- Part of the friction brake that stops a wire spool from overrunning. It presses on a cork ring that rubs on the turning hub, and must not turn itself, or it would wind up the spring and loosen the adjusting knob.
- Datum: the spindle's axis.
- Spindle: fixed, 14 mm across, with one flat 5.5 mm from the axis.
- Cork ring: 20.5 mm bore, 30 mm outside.
- Spring on the other side: 18 mm outside, 1.4 mm wire, 26 N.
- Hub: the stack sits in a 32 mm bore that turns round it.
- Brake torque: up to 0.35 N m.
- It must slide freely as the cork wears.
- Dry, some dust; 400 a year.

A plain washer would creep round with the cork. This one has a D-shaped hole that fits the spindle's flat, so it can slide but not turn.

- **Process:** a flat part with one odd hole is a laser job. It is cut from S235, tumbled so that no burr scores the cork, and zinc plated.
- **Outside:** 30 mm, which covers the whole cork ring and leaves 1 mm to the turning hub.
- **Hole:** 14.4 mm, with its flat 5.7 mm from the axis. That is 0.2 mm of play all round, enough to slide.
- **Spring seat:** the spring's inside is 15.2 mm, so it rests fully on metal.
- **Thickness:** 3 mm. The flat's corner takes at most 0.35 / 0.0043 = 81 N, and the spring's narrow ring of load reaches the cork without bending the washer.

CAD program (OpenSCAD, mm):

```openscad
// Keyed washer.
// It slides on the spindle's flat, so that the brake turns neither spring nor knob.

$fn = 96;

PLATE = 3;
BRAKE_STUD = 14;
BRAKE_FLAT = 5.5;
BRAKE_WASHER = [20.5, 30, 2];

module keyed_washer_flat() {
    difference() {
        circle(d = BRAKE_WASHER[1]);
        circle(d = BRAKE_STUD + 0.4);
    }
    translate([BRAKE_FLAT + 0.2, -BRAKE_STUD / 2])
        square([4, BRAKE_STUD]);
}

module keyed_washer() {
    linear_extrude(PLATE)
        keyed_washer_flat();
}

keyed_washer();
```
